- Covers the gears at the root of a powered finger and swings with it.
- Datum: the knuckle axis, along y; x along the finger, z toward the palm.
- It goes on a gear frame 13.6 mm wide, rounded at the back of the hand down to z = -20.6. A plate on the frame, 15.2 mm wide, starts at x = 3.5.
- The gears reach x = -15 and z = -18.4. The worm among them spans z = -3.5 to 3.5, and the frame's window behind it is open, 8.7 mm each way. Round the window the frame is 10.8 mm wide and ends at x = -14.4.
- The knuckle is 15 mm wide. With the finger open, leaning 20 degrees, the knuckle's underside lies at z = -4.6 and the worm stands in its pocket, which is 11.4 mm wide and ends 17.2 mm behind the axis. From there the finger bends 90 degrees.
- A 3 mm spindle, 16 mm long, passes the knuckle axis.
- An M2 set screw at x = 0, on the +y side, points at the motor axis (z = -14.5), leaning 14 degrees toward the palm. Its outer end lies 8 mm from that axis.
- The finger swings in a slot 17 mm wide, the thumb in a cover 16.8 mm wide inside.
- Handling loads only; worn under a glove, indoors.
- 1,250 a year, five on each hand.

At 1,250 identical pieces a year a mould pays, so the cowl is PA6 and open toward the palm. The core pulls straight out, 0.6 degrees of draft is enough, and no slide is needed. The cross holes are drilled afterwards.

Width is tight. The frame is 13.6 mm and the slot 17, so the cowl is 14 mm inside and 16.2 outside. That leaves 1.1 mm for each wall and, at the ears, 0.2 mm inside and 0.4 mm outside per side, or 0.3 mm outside in the thumb's cover. Toward the back the draft takes up nearly all the inside play. The back is an arc of 15 mm radius. It clears the gears, and its inside passes the frame by 0.1 to 0.3 mm. The front edge ends just short of the plate.

The hood stops at z = -5.5 to clear the knuckle of the open finger. Alone it would leave the worm bare: as the finger bends, the worm swings out of the knuckle's pocket and would turn against the glove, which it could catch. So the back leaves the arc at z = -14 and runs straight on to the rim, and from there its middle 10 mm reach to z = 4.5 as a tongue. The tongue is 1 mm thick at the rim and 0.8 mm at the tip, so that the core draws both its faces. Its inside is at x = -15.4 at the tip, and its outer edges are rounded by 0.5 mm. It clears the worm by 0.3 mm and the pocket by 0.4 mm. Flat, it would bend onto the worm under less than 1 N at the tip. So along each edge a rib 1 mm wide reaches in to x = -14.65 at the tip, 0.25 mm from the frame, and a push there lands on the frame beside the window. On the tongue's middle some 5 N still press it on the worm, which then rubs on nylon and not on the glove.

Two ears reach down to the spindle, which holds the cowl at 3.1 mm holes. The set screw stands in a third hole, of 2.1 mm, and stops the cowl from turning about the spindle. It needs no screws of its own.

The model, in FreeCAD:

```python
"""Cowl."""

import math
import FreeCAD as App
import Part
from FreeCAD import Vector

MOTOR_Z = -14.5
SHAFT_D = 3
LUG_R = 3
SET_SCREW_LEAN = 14
COWL_CENTRE, COWL_R, COWL_W, COWL_EDGE_R, COWL_WALL, COWL_RIM, COWL_FRONT = (-3, -7), 15, 16.2, 5.6, 1.1, -5.5, 3.4
DRAFT = 0.6
# The tongue over the worm, and the rib along each of its edges. Each x and width is the one at the tip
TONGUE_TIP, TONGUE_W, TONGUE_X, TONGUE_EDGE_R, RIB_X, RIB_W = 4.5, 10, (-16.2, -15.4), 0.5, -14.65, 1
Z = Vector(0, 0, 1)
XZ = App.Placement(Vector(0, 0, 0), App.Rotation(Vector(1, 0, 0), 90))  # normal -y
YZ = App.Placement(Vector(0, 0, 0), App.Rotation(Vector(1, 1, 1), 120))  # normal +x


def hole(at, along, d, depth):
    """A hole by its mouth."""
    return Part.makeCylinder(d / 2, depth, at, along)


def across(place, d, width=18):
    """A hole right through, along y, at place (x, z)."""
    return hole(Vector(place[0], width / 2, place[1]), Vector(0, -1, 0), d, width)


SET_SCREW_WAY = Vector(0, math.cos(math.radians(SET_SCREW_LEAN)), math.sin(math.radians(SET_SCREW_LEAN)))
COWL_HOLES = [across((0, 0), SHAFT_D + 0.1), hole(Z * MOTOR_Z + SET_SCREW_WAY * 9, SET_SCREW_WAY * -1, 2.1, 3)]  # the set screw keys the cowl


def outline(points, z):
    """A polygon face at height z; a point's third number rounds its corner."""
    corners = [Vector(p[0], p[1], z) for p in points]
    edges = []
    bends = []
    for i, p in enumerate(points):
        corner = corners[i]
        if len(p) < 3:
            bends.append((corner, None, corner))
            continue
        r = p[2]
        a = (corners[i - 1] - corner).normalize()
        b = (corners[(i + 1) % len(corners)] - corner).normalize()
        half = a.getAngle(b) / 2
        reach = r / math.tan(half)
        middle = corner + (a + b).normalize() * (r / math.sin(half) - r)
        bends.append((corner + a * reach, middle, corner + b * reach))
    for i, (start, middle, end) in enumerate(bends):
        if middle is not None:
            edges.append(Part.Arc(start, middle, end).toShape())
        edges.append(Part.LineSegment(end, bends[(i + 1) % len(bends)][0]).toShape())
    return Part.Face(Part.Wire(edges))


def prism(plane, points, span):
    """A polygon on the plane, drawn out along its normal over span."""
    solid = outline(points, span[0]).extrude(Vector(0, 0, span[1] - span[0]))
    solid.Placement = plane
    return solid


def cowl_form(inset):
    """The cowl's outside, or with the wall as inset its room, open toward the palm."""
    r, half, top = COWL_R - inset, COWL_W / 2 - inset, LUG_R + 1
    back, bottom, lean = COWL_CENTRE[0] - r, COWL_CENTRE[1] - r, 30 * math.tan(math.radians(DRAFT))
    form = prism(XZ, [(back, top), (back, bottom, r), (10, bottom), (10, top)], (-half - 0.05, half + 0.05))
    edges = [e for e in form.Edges if abs(e.CenterOfMass.y) > half and e.CenterOfMass.z < top - 1 and e.CenterOfMass.x < 9]
    form = form.makeFillet(COWL_EDGE_R - inset, edges)
    return form.common(prism(YZ, [(-half, top), (-half + lean, top - 30), (half - lean, top - 30), (half, top)], (-25, 15)))


def cowl_outline():
    """The cowl from the side: a hood, with an ear that reaches to the spindle."""
    return prism(XZ, [(-25, -30), (COWL_FRONT + 0.15, -30), (COWL_FRONT - 0.25, LUG_R, 2.9), (-LUG_R + 0.1, LUG_R, 2.9), (-LUG_R, COWL_RIM, 1), (-25, COWL_RIM)], (-12, 12))


def behind(x, y):
    """All that lies behind x within the span y, both taken at the tongue's tip. The draft widens it toward the back of the hand."""
    grow, low, high = 30 * math.tan(math.radians(DRAFT)), TONGUE_TIP - 30, TONGUE_TIP + 30
    block = prism(XZ, [(-25, low), (x + grow, low), (x - grow, high), (-25, high)], (-15, 15))
    return block.common(prism(YZ, [(y[0] - grow, low), (y[1] + grow, low), (y[1] - grow, high), (y[0] + grow, high)], (-30, 0)))


def cowl_tongue():
    """The tongue's outside, rooted 1 mm below the rim; the room trims its inside. It thins toward the tip, so that the core draws it."""
    root = COWL_RIM - 1
    thicker = (TONGUE_TIP - root) * math.tan(math.radians(DRAFT))
    tongue = behind(-13, (-TONGUE_W / 2, TONGUE_W / 2))
    tongue = tongue.common(prism(XZ, [(TONGUE_X[0] - thicker, root), (0, root), (0, TONGUE_TIP), (TONGUE_X[0], TONGUE_TIP)], (-12, 12)))
    back = min(tongue.Faces, key=lambda f: f.CenterOfMass.x)
    return tongue.makeFillet(TONGUE_EDGE_R, back.Edges)


def cowl_room():
    """The room inside, less what the straight back, the tongue and its ribs fill."""
    edge = TONGUE_W / 2
    room = cowl_form(COWL_WALL)
    room = room.fuse(prism(YZ, [(-5.5, 0), (5.5, 0), (5.5, 6), (-5.5, 6)], (-16, -12))).removeSplitter()  # runs past the tongue's tip
    for x, y in ((TONGUE_X[1], (-9, 9)), (RIB_X, (edge - RIB_W, edge)), (RIB_X, (-edge, RIB_W - edge))):
        room = room.cut(behind(x, y))
    return room


cowl = cowl_form(0).common(cowl_outline())
cowl = cowl.cut(behind(TONGUE_X[1] - COWL_WALL, (-9, 9)))  # the back leaves the arc and runs straight to the rim
cowl = cowl.fuse(cowl_tongue()).removeSplitter()
cowl = cowl.cut(cowl_room())
for h in COWL_HOLES:
    cowl = cowl.cut(h)

result = cowl.removeSplitter()
Part.show(result)
```
